Pans on a barbecue's side burner stand on a small wire trivet: six 5 mm bars side by side, carried by two legs that cross under them. Design the leg; at two a grill, we need 80,000 a year.

Work from the drip pan's floor, at the burner's centre. The legs stand on that floor, 85 mm in front of and behind the centre. The floor has a round well in the middle, 91 mm in radius with its rounded edge, and side walls 141 mm from the centre. The bars lie across the legs at 20, 60 and 100 mm either side of centre and are welded on. The ends of the two outer bars turn down into holes in the floor, which keep the trivet from sliding. A lid shuts 30 mm above the floor and must clear the bars.

A full pan weighs 60 N, so 30 N a leg; a small pan may rest on the middle two bars alone. Flames, spills and washing-up.

A single hoop of 5 mm stainless 304 wire, with both ends bent down as feet, does the whole job. It needs no coating to burn off, and it welds directly to the bars.

The feet stand 115 mm either side of centre. That is outside the last bars at 100, well beyond the rim of the well, and 23 mm clear of the pan's walls.

Height is set by the lid. The hoop's centreline is 21 mm up, so its top is at 23.5 mm and the bars on it reach 28.5 mm. That leaves 1.5 mm under the lid.

With 30 N on the middle two bars, the bending moment is 15 × 115 − 15 × 20 = 1,425 N·mm, or 116 MPa in 5 mm wire. In 4 mm wire it would be 227 MPa, above the 210 MPa yield of soft 304. Strength when hot is to be tested. The bends have a centreline radius of 7.5 mm, one wire inside.

The model, in FreeCAD:

```python
"""Trivet leg.

The origin is on the pan's floor, midway between the leg's feet:
85 mm in front of or behind the burner's centre. Z is up.
"""

import math

import FreeCAD as App
import Part
from FreeCAD import Vector

WIRE_D = 5
TRIVET_HALF = 115
TRIVET_H = 21
TRIVET_R = 7.5

TRIVET_LEG = (TRIVET_HALF, TRIVET_H)


def hoop(half, high):
    # distance of each bend's midpoint from the square corner, along X and Z
    inset = TRIVET_R * (1 - math.sqrt(0.5))

    foot_1 = Vector(-half, 0, 0)
    bend_1a = Vector(-half, 0, high - TRIVET_R)
    bend_1m = Vector(-half + inset, 0, high - inset)
    bend_1b = Vector(-half + TRIVET_R, 0, high)
    bend_2a = Vector(half - TRIVET_R, 0, high)
    bend_2m = Vector(half - inset, 0, high - inset)
    bend_2b = Vector(half, 0, high - TRIVET_R)
    foot_2 = Vector(half, 0, 0)

    path = Part.Wire([
        Part.LineSegment(foot_1, bend_1a).toShape(),
        Part.Arc(bend_1a, bend_1m, bend_1b).toShape(),
        Part.LineSegment(bend_1b, bend_2a).toShape(),
        Part.Arc(bend_2a, bend_2m, bend_2b).toShape(),
        Part.LineSegment(bend_2b, foot_2).toShape(),
    ])
    profile = Part.Wire([Part.makeCircle(WIRE_D / 2, foot_1, Vector(0, 0, 1))])
    return path.makePipeShell([profile], True, False)


result = hoop(*TRIVET_LEG)
Part.show(result)
```
